This shaft joins a servo motor to the chuck of a dry polishing head. Heights are in mm from the bearing housing's underside, up positive.

- Bearings: bore 17, at 4 to 14 and 30 to 40, with a 16 mm spacer between. Inner rings are 22.8 in outside diameter. An M17 × 1 lock nut, 10 long, clamps them from above.
- Housing opening: 26 in diameter, from 0 to 4. A rubber seal for a 25 mm shaft runs just below it.
- Coupling: bore 14, gripping from 62 to 75. The motor's shaft ends at 83.
- Chuck: M12 × 1.25, seating at −32, thread room 16 deep, with a central hole for an M4 retaining screw.
- Pad face at −125, radius 37.5: up to 40 N upward, even at its edge, and 23 N sideways.
- Torque 0.64 N m, peak 1.9; 3,000 rpm.
- Nut and chuck are tightened by hand.
- 200 a year.

Everything sits on one axis, so the shaft is turned from both ends of a C45 bar. The bearing seats are then ground.

A 25 mm collar runs from −32 to 2. Its lower face seats the chuck, and its surface carries the seal. Above, it tapers to 21 mm, so the shoulder at 4 touches only the inner ring. The 17 mm seat ends at 38, where a 15.4 mm relief gives the grinding wheel and threading tool their run-out. The M17 thread follows to 52, then a 14 mm end to 82, 1 mm short of the motor's shaft.

At the shoulder the wheel has its run-out in an undercut, 16.6 mm in diameter, from 4 to 6. Without it, grinding would leave the corner rounded, and the lower bearing might ride on that rounding instead of sitting flat. The bearing keeps 8 of its 10 mm on the ground seat.

The weakest section is the 10 mm relief above the nose thread: (23 × 93 + 40 × 37.5) / 97 = 38 MPa, low for C45.

Two flats, 22 mm across, hold the shaft while nut and chuck are tightened. The M4 thread in the nose takes the screw that keeps the chuck from unwinding when the motor brakes.

CAD program (FreeCAD, mm):

```python
"""Spindle shaft."""

import FreeCAD as App
import Part
from FreeCAD import Vector

Z = Vector(0, 0, 1)
PITCH = {3: 0.5, 4: 0.7, 5: 0.8, 6: 1, 8: 1.25}
DRILL_POINT = 0.3  # length of a 118 degree point, in diameters
LEAD_IN = 0.5
SPINDLE_BEARING = (17, 35, 10)
HOUSING_LIP = 4
INNER_SPACER = (17.1, 21)
SERVO_SHAFT = 14
NOSE_THREAD = 12
NOSE_L = 14
NOSE_Z = -32
COLLAR = 25
COLLAR_TOP = 2
SEAT_TOP, THREAD_TOP, SHAFT_TOP, RELIEF_W, NOSE_RELIEF_D, NUT_RELIEF_D = 38, 52, 82, 3, 10, 15.4
SEAT_RELIEF_D, SEAT_RELIEF_W = 16.6, 2  # undercut at the shoulder, where the grinding wheel runs out
FLATS, FLATS_L = 22, 12  # for a spanner, while lock nut and chuck are tightened
NOSE_TAP = (4, 12)  # size, depth


def half_section(points):
    """The section of a round piece, from (diameter, z) corners."""
    corners = [Vector(d / 2, 0, z) for d, z in points]
    return Part.Face(Part.makePolygon(corners + corners[:1]))


def tapped(m, depth, z):
    """A blind tapped hole that goes up from z, with its core hole and drill point."""
    core, floor = m - PITCH[m], depth + 3 * PITCH[m]
    return half_section([
        (0, z), (m, z), (m, z + depth), (core, z + depth),
        (core, z + floor), (0, z + floor + DRILL_POINT * core)]).revolve(Vector(0, 0, 0), Z, 360)


journal, shoulder, tip = SPINDLE_BEARING[0], INNER_SPACER[1], NOSE_Z - NOSE_L
shaft = half_section([
    (0, tip), (NOSE_THREAD - 2, tip), (NOSE_THREAD, tip + 1), (NOSE_THREAD, NOSE_Z - RELIEF_W), (NOSE_RELIEF_D, NOSE_Z - RELIEF_W), (NOSE_RELIEF_D, NOSE_Z),
    (COLLAR, NOSE_Z), (COLLAR, COLLAR_TOP), (shoulder, HOUSING_LIP),
    (SEAT_RELIEF_D, HOUSING_LIP), (SEAT_RELIEF_D, HOUSING_LIP + SEAT_RELIEF_W), (journal, HOUSING_LIP + SEAT_RELIEF_W), (journal, SEAT_TOP),
    (NUT_RELIEF_D, SEAT_TOP), (NUT_RELIEF_D, SEAT_TOP + RELIEF_W), (journal, SEAT_TOP + RELIEF_W), (journal, THREAD_TOP - 1), (journal - 2, THREAD_TOP),
    (SERVO_SHAFT, THREAD_TOP), (SERVO_SHAFT, SHAFT_TOP - LEAD_IN), (SERVO_SHAFT - 2 * LEAD_IN, SHAFT_TOP), (0, SHAFT_TOP)]).revolve(Vector(0, 0, 0), Z, 360)
for y in (-COLLAR, FLATS / 2):
    shaft = shaft.cut(Part.makeBox(COLLAR, COLLAR - FLATS / 2, FLATS_L, Vector(-COLLAR / 2, y, NOSE_Z)))
shaft = shaft.cut(tapped(*NOSE_TAP, tip))

result = shaft.removeSplitter()
Part.show(result)
```
